Two leads leave a servo motor through a small plastic hood screwed to a flat metal pad. One part has to seal the hood, grip the leads and guard the wires inside. Heights are from the pad; depths run back from the hood's front face; sideways is from the centreline.

- Hood: 25 mm wide, 20 mm deep, its foot 0.8 mm above the pad. Front wall 1.8 mm thick.
- Mouth in that wall: 18.6 mm wide at the foot, arched to 10.3 mm high. The room behind is 21.4 mm wide and 11.7 mm high.
- Leads: 6.5 mm at 4 mm left, 5.5 mm at 4 mm right, both 5 mm high, running forward.
- Wires rise through a window in the pad, 11 × 10 mm with 3.5 mm corners, from 7 to 17 mm deep. Its passage through the cast wall is 6.7 mm long at the front and 7.1 mm at the rear, as the wall's underside slopes.
- Round feet of 4.5 mm surround the hood's screws, 9.3 mm each side, 12 mm deep.
- Oil and coolant splash; leads get tugged.
- 20,000 a year.

Oil and three sealing jobs point to one piece of NBR, pressed in a mould with a slide for the lead bores.

The base is a 25 × 20 mm gasket, 1 mm thick. The hood's feet stop at 0.8 mm, so it is squeezed by 20%. Notches of 4.9 mm, open to the sides, clear the feet.

The block in the mouth is 0.3 mm fuller than the opening all round. Its bores are 5.9 and 4.9 mm, 0.6 mm under each lead, so closing the hood presses rubber on the sheaths. Behind the front wall the block widens to a shoulder that fills the room's section. A pull on a lead brings this shoulder against the wall instead of drawing the block out.

A skirt with a 1 mm wall hangs 7.6 mm into the window. It passes the passage by 0.9 mm at the front and 0.5 mm at the rear, and keeps the wires off both its edges.

The model, in build123d:

```python
"""Outlet grommet. A gasket under the outlet (the hood), with a block that grips both leads and a skirt that lines the pad's window.

Seen from the front, x runs right and y up; z runs forward. The pad lies at y = 39, the hood's front face at z = -131.
"""

from math import radians, sin, tan
from build123d import *

GASKET_T = 1
OUTLET_FOOT_D = 4.5
FOOT_PLAY = 0.4
PAD_Y, PAD_T, WINDOW_W, WINDOW_R, COVER_WINDOW_Z = 39, 6.4, 11, 3.5, (-148, -138)  # the outlet's seat
OUTLET_W, OUTLET_Z, OUTLET_EAVES, OUTLET_TOP, OUTLET_WALL = 25, (-151, -131), 47, 52.5, 1.8
OUTLET_SCREW_X = 9.3
OUTLET_SCREW_Z = -143
MOUTH_RIM, GRIP = 3.2, 0.3  # the grommet is so much fuller against the mouth and against each lead
SKIRT_L = PAD_T + 1.2
LEAD_X, LEAD_Y, POWER_LEAD_D, ENCODER_LEAD_D, GRIP_Z = 4, 44, 6.5, 5.5, -137
CUT = Mode.SUBTRACT


def at_z(z):
    return Plane.XY.offset(z)


def at_y(y):
    """Sketch in x and z; the normal is -y."""
    return Plane.XZ.offset(-y)


def corner(before, at, after):
    """The corner's point, or start, middle and end of the arc that rounds it."""
    p = Vector(*at[:2])
    if len(at) == 2:
        return [p]
    a, b = ((Vector(*q[:2]) - p).normalized() for q in (before, after))
    half = radians(a.get_angle(b)) / 2
    return [p + a * (at[2] / tan(half)), p + (a + b).normalized() * (at[2] / sin(half) - at[2]), p + b * (at[2] / tan(half))]


def outline(plane, points):
    """A polygon; a third number rounds that corner."""
    points = list(points)
    if sum(a[0] * b[1] - b[0] * a[1] for a, b in zip(points, points[1:] + points[:1])) < 0:
        points.reverse()
    corners = [corner(points[k - 1], p, points[(k + 1) % len(points)]) for k, p in enumerate(points)]
    with BuildSketch(plane) as s:
        with BuildLine():
            for here, ahead in zip(corners, corners[1:] + corners[:1]):
                if len(here) == 3:
                    ThreePointArc(*here)
                if (ahead[0] - here[-1]).length > 1e-6:
                    Line(here[-1], ahead[0])
        make_face()
    return s.sketch


def panel(plane, u, v, r=0):
    return outline(plane, [(u[i], v[j], r)[:3 if r else 2] for i, j in ((0, 0), (1, 0), (1, 1), (0, 1))])


def discs(plane, places, d):
    with BuildSketch(plane) as s:
        with Locations(*places):
            Circle(d / 2)
    return s.sketch


def slots(plane, places, length, width, turn=0):
    with BuildSketch(plane) as s:
        with Locations(*places):
            SlotOverall(length, width, rotation=turn)
    return s.sketch


def about(middle, size):
    return middle - size / 2, middle + size / 2


def cover_window(y, inset=0):
    return panel(at_y(y), about(0, WINDOW_W - 2 * inset), (COVER_WINDOW_Z[0] + inset, COVER_WINDOW_Z[1] - inset), WINDOW_R - inset)


def arch(z, inset, foot):
    """The outlet's section across the motor: leaning sides under a round roof."""
    half, eaves = OUTLET_W / 2 - inset, OUTLET_EAVES - 0.4 * inset
    lean = (eaves - foot) * tan(radians(3))
    with BuildSketch(at_z(z)) as s:
        with BuildLine():
            Polyline((lean - half, eaves), (-half, foot), (half, foot), (half - lean, eaves))
            ThreePointArc((half - lean, eaves), (0, OUTLET_TOP - inset), (lean - half, eaves))
        make_face()
    return s.sketch


def outlet_hollows(y, d):
    return slots(at_y(y), [(s * (OUTLET_SCREW_X + 3), OUTLET_SCREW_Z) for s in (-1, 1)], d + 6, d)


def lead_bores():
    with BuildPart() as p:
        for x, d in ((-LEAD_X, POWER_LEAD_D), (LEAD_X, ENCODER_LEAD_D)):
            extrude(discs(at_z(GRIP_Z), [(x, LEAD_Y)], d - 2 * GRIP), 8)
    return p.part


with BuildPart() as p:
    extrude(panel(at_y(PAD_Y), about(0, OUTLET_W), OUTLET_Z, 1), -GASKET_T)
    extrude(arch(GRIP_Z, MOUTH_RIM - GRIP, PAD_Y), OUTLET_Z[1] - GRIP_Z)
    extrude(arch(GRIP_Z, OUTLET_WALL, PAD_Y), OUTLET_Z[1] - OUTLET_WALL - 0.3 - GRIP_Z)  # shoulder against a pull
    extrude(cover_window(PAD_Y, 0.1), SKIRT_L)
    extrude(cover_window(PAD_Y + GASKET_T, 0.1 + GASKET_T), GASKET_T + SKIRT_L, mode=CUT)
    extrude(outlet_hollows(PAD_Y, OUTLET_FOOT_D + FOOT_PLAY), -GASKET_T, mode=CUT)
    add(lead_bores(), mode=CUT)

result = p.part
```
